Please design the outer ring of a roller traction drive. Three rollers, evenly spaced round a central sun, roll inside it and measure 17.28 mm over their outsides. The ring must press them together: each roller passes 5.3 N along its contact with the sun, and the oil's friction coefficient may fall to 0.07. The rollers orbit at up to 850 rpm.

Depths from the housing drum's open face:
- Rollers from 0.1 to 3.5 mm.
- A fixed washer at 3.6 mm, on which the ring may rest.
- The drum's bore is 20 mm. Two opposite slots, 3.4 mm wide and 1.1 mm deep, cut right through its wall.
- Outside the drum is a 22.6 mm bore, and a fixed wall stands 0.1 mm above the open face.

The ring must not turn; it takes 138 N mm. Quantity: 500 a year.

Grip needs 5.3 / 0.07 = 76 N on each roller. I let the ring itself be the spring. Ground to 17.20 mm, it is spread by 0.08 over the rollers, and a 0.9 mm wall then presses with about 135 N.

It has to flex freely for that, so its 19 mm outside leaves 0.5 mm all round in the drum. Only two lugs hold it, 3 mm wide and 1 mm thick, with 0.2 mm of play on each side in the slots. At a radius near 10.5 mm they take under 7 N each.

The wall bends at roughly 500 MPa as each roller passes, and the track carries rolling contact, so it is 100Cr6. It is turned with a full flange, which is milled down to the lugs; then it is hardened and ground in the bore.

Sharp corners where the lugs' sides meet the wall would more than double the 500 MPa there, and the hardened ring could crack from them. So these corners have a radius of 0.3 mm, a third of the wall, which holds the rise to about 1.4 times, or 700 MPa; hardened 100Cr6 bears that. A 0.6 mm cutter mills the radius, and it stays within the 0.5 mm gap, clear of the drum. The corner under each lug runs along the stress, not across it, so the turning tool's own small radius is enough there.

The model, in CadQuery:

```python
"""Friction ring. The drum's open face is at z = 16.9, and depths run from it toward -z."""

import cadquery as cq

LEAD_IN = 0.3
LUG_LEAD_IN = 0.1
FRICTION_BORE = 17.2
FRICTION_RING = [(19, 13.3, 15.9), (22, 15.9, 16.9)]  # steps (diameter, from, to) along the axis
RING_LUG, RING_LUG_FILLET = 3, 0.3  # sharp roots would crack, as the wall bends at every roller

(d, bottom, _), (lug_d, start, end) = FRICTION_RING
r, lug_r, bore_r = d / 2, lug_d / 2, FRICTION_BORE / 2

ring = (
    cq.Workplane("XZ")
    .polyline(
        [
            (r - LEAD_IN, bottom),
            (r, bottom + LEAD_IN),
            (r, start),
            (lug_r - LUG_LEAD_IN, start),
            (lug_r, start + LUG_LEAD_IN),
            (lug_r, end - LUG_LEAD_IN),
            (lug_r - LUG_LEAD_IN, end),
            (bore_r + LEAD_IN, end),
            (bore_r, end - LEAD_IN),
            (bore_r, bottom + LEAD_IN),
            (bore_r + LEAD_IN, bottom),
        ]
    )
    .close()
    .revolve(360, (0, 0), (0, 1))
)

# all but the lugs and the fillets at their sides
waste = (
    cq.Sketch()
    .circle(d)
    .circle(r, mode="s")
    .rect(RING_LUG, 2 * d, mode="s")
    .vertices(cq.selectors.BoxSelector((-RING_LUG, -r, -1), (RING_LUG, r, 1)))
    .fillet(RING_LUG_FILLET)
)

result = ring.cut(cq.Workplane("XY", origin=(0, 0, start)).placeSketch(waste).extrude(end - start))
```
